Forty a year, two for each slide. A thin steel strip, 25 mm wide and 0.15 mm thick, seals the slot of a cross slide. It rises over the slider's middle and has to be pressed flat again at each end of the slider. Your part does that and also wipes oil and fines off the strip as it moves at 0.25 m/s.

It mounts on the slider's end face, which is 50 mm wide there. Two M3 threads lie 21 mm either side of the centre, 4 mm above the lips on which the strip rests. A table covers the area 11 mm above the lips. At full stroke the strip's end clamp comes within 9 mm of the slider's face. The strip must not be scratched.

Acetal slides on steel without scratching it and mills cleanly, so a plain bar of it is enough. It is 50 mm wide, like the slider's face, and 5 mm thick, which leaves 4 mm to the strip's clamp at full stroke.

The underside sits 0.15 mm above the lips, exactly on the strip. The top is at 7 mm, 4 mm below the table.

The edges on the slider's side have 0.5 mm chamfers, so the strip enters under a lead-in as it comes down from the bridge. The outer edge stays sharp and does the wiping. Two 3.4 mm holes give the M3 screws 0.2 mm of room each way, which lets the fitter set the guide down on the strip and follow later wear.

The model, in OpenSCAD:

```openscad
// Tool strip guide.

$fn = 96;

clearance = 3.4;  // M3
lead_in = 0.5;  // chamfer of the edges on the slider's side
upper = 38;
pad_out = 6;
strip_t = 0.15;
strip_guide_t = 5;  // thickness along the slide
strip_guide_h = 7;  // height of the top over the lips
strip_guide_screw = 4;  // height of the screws over the lips
eps = 0.01;

half = upper / 2 + pad_out;
guide_screws = half - 4;

// A block, from and to in x, y and z.
module slab(x, y, z) {
    translate([x[0], y[0], z[0]])
        cube([x[1] - x[0], y[1] - y[0], z[1] - z[0]]);
}

difference() {
    hull() {
        slab([lead_in, strip_guide_t], [-half, half], [strip_t, strip_guide_h]);
        slab([0, strip_guide_t], [-half + lead_in, half - lead_in],
             [strip_t + lead_in, strip_guide_h - lead_in]);
    }
    for (y = [-guide_screws, guide_screws])
        translate([-eps, y, strip_guide_screw])
            rotate([0, 90, 0])
                cylinder(d = clearance, h = strip_guide_t + 2 * eps);
}
```
